To clean the bed of an aquarium under 300 mm of water, the user needs a stiff piece to steer by, with about 100 mm left above the surface for a dry hand and a view of the dirt as it rises. Measured from the upper end, a soft hose of 12 mm bore is stretched over the first 20 mm; the last 20 mm go into push-on tips whose gripping ribs suit a 13 mm outside diameter, which stop against a shoulder of 12 mm bore, and which add at least 40 mm of reach. It carries 3 l/min of fresh or salt water, and 200,000 are needed a year for a low-priced product.

The tips settle the outside at 13 mm, which also stretches the 12 mm hose enough to seal. What is left to choose is length, wall and material.

With 40 mm from the tip, a tube of 370 mm reaches 410 mm. In 300 mm of water that leaves 110 mm for the hand.

A wall of 1 mm leaves an 11 mm bore, or 95 mm². At 3 l/min the water rises at about 0.5 m/s. The tube's end bears on the tip's shoulder over 0.5 mm a side.

Clear rigid PVC shows the dirt, stands salt water and is sold as extruded tube. One section from end to end means no mould at all: it is sawn square to length and deburred.

The model, in FreeCAD:

```python
"""Intake tube."""

import FreeCAD as App
import Part
from FreeCAD import Vector

TUBE_D, TUBE_WALL, TUBE_L = 13, 1, 370

origin = Vector(0, 0, 0)
axis = Vector(1, 0, 0)

outer = Part.makeCylinder(TUBE_D / 2, TUBE_L, origin, axis)
bore = Part.makeCylinder(TUBE_D / 2 - TUBE_WALL, TUBE_L, origin, axis)

result = outer.cut(bore)
Part.show(result)
```
